- Sits on the nose of a wall-climbing crawler and holds its safety eye and its camera. 200 a year, outdoors.
- Datum: the centre of a window 32 wide and 19 high in the nose. Behind the nose sheet a bulkhead has four M5 threads on a 26 mm square about the datum.
- Light housings stand against both sides, 39 mm apart. The nose face is about 40 mm high, of which 36 are flat.
- Safety eye: M5 U-bolt with legs 21 mm apart, collars 7.5 mm across and a bow reaching 23 mm out. Its nuts, 8 mm across flats, must fit in the window. Load 740 N straight ahead, or 345 N upward.
- The line is a 4 mm cord with a spliced eye, which must not slip back against the camera.
- Camera: a sealed barrel 7 mm across and 11.5 long, looking 30° down with a view 70° wide and 55° high; its lead leaves through the window.

The safety eye decides this part. Its nuts hang in the open window, so the plate has to bridge from the eye's legs to the screws. With 740 N between screw rows 26 mm apart, the bending moment is 740 × 16 × 10 / 26 = 4.6 N m. Through the leg holes the plate is 27.5 mm wide net and 7 thick, which gives about 20 MPa. That is easy for 6061-T6, and 7 mm also sinks the M5 screw heads.

I put the legs 3 mm above centre and the camera below them, 6 mm to one side, where 2 mm of metal remains between its hole and the nearest leg's. Looking down from there, it has eye and line above its view. The barrel's own window looks 30° down, so its hole runs square to the plate; a hole tilted by 30° would point the view 60° down.

A solid block, 13 mm wide, stands 8 mm proud between the legs. It fills the back of the bow, so the cord's eye stays out at the front. Plate and block are milled in one piece and anodised black.

A plate 39 mm wide would have no play between the light housings. This one is 38.5 mm square, which leaves 0.25 mm a side.

The part in build123d (millimetres):

```python
"""Camera mount. The hood keeps the safety line's eye out on the bow, off the camera."""

from build123d import *

LEFT, RIGHT = SIDES = (-1, 1)
DOWN = (Align.CENTER, Align.CENTER, Align.MAX)
CLEAR = {2.5: 2.9, 3: 3.4, 4: 4.5, 5: 5.5}  # clearance holes
SINK = {3: 6.8, 4: 9.0, 5: 11.2}  # countersinks for ISO 10642
GLUE_GAP = 0.1
SHEET = 2
MOUNT_W = 38.5  # leaves 0.25 a side between the light housings
MOUNT_T = 7
MOUNT_R = 6
MOUNT_SCREWS = 26
HOOD_W, HOOD_H, HOOD_UP, HOOD_OUT, HOOD_BEVEL = 13, 12, 7, 15, 2.5
CAMERA_AT = (6, -4)
CAMERA_D = 7
EYE_SPAN = 21
EYE_UP = 3
EYE_D = 5


def grid(width, height, at=(0, 0)):
    return [(at[0] + i * width / 2, at[1] + j * height / 2) for i in (-1, 1) for j in (-1, 1)]


EYE_LEGS = [(side * EYE_SPAN / 2, EYE_UP) for side in SIDES]


def turned(profile):
    """A body of revolution about z, from points (diameter, z)."""
    with BuildPart() as body:
        with BuildSketch(Plane.XZ):
            Polygon(*[(d / 2, z) for d, z in profile], align=None)
        revolve(axis=Axis.Z)
    return body.part


def countersunk(size, depth):
    """A countersunk clearance hole below z = 0."""
    cone = (SINK[size] - CLEAR[size]) / 2
    return turned([(0, 0), (SINK[size], 0), (CLEAR[size], -cone), (CLEAR[size], -depth), (0, -depth)])


def cut(tool, places):
    with Locations(*places):
        add(tool, mode=Mode.SUBTRACT)


def pierce(diameter, places, depth=SHEET):
    """Holes through a sheet or plate, from places on its outside."""
    with Locations(*places):
        Cylinder(diameter / 2, depth, align=DOWN, mode=Mode.SUBTRACT)


with BuildPart() as mount:
    with BuildSketch():
        RectangleRounded(MOUNT_W, MOUNT_W, MOUNT_R)
    extrude(amount=MOUNT_T)
    with BuildSketch():
        with Locations((0, HOOD_UP)):
            Rectangle(HOOD_W, HOOD_H)
    extrude(amount=HOOD_OUT)
    chamfer(mount.edges().group_by(Axis.Z)[-1].sort_by(Axis.Y)[-1], HOOD_BEVEL)
    cut(countersunk(5, MOUNT_T), [(x, y, MOUNT_T) for x, y in grid(MOUNT_SCREWS, MOUNT_SCREWS)])
    pierce(CLEAR[EYE_D], [(x, y, MOUNT_T) for x, y in EYE_LEGS], MOUNT_T)
    pierce(CAMERA_D + GLUE_GAP, [(*CAMERA_AT, MOUNT_T)], MOUNT_T)

result = mount.part
```
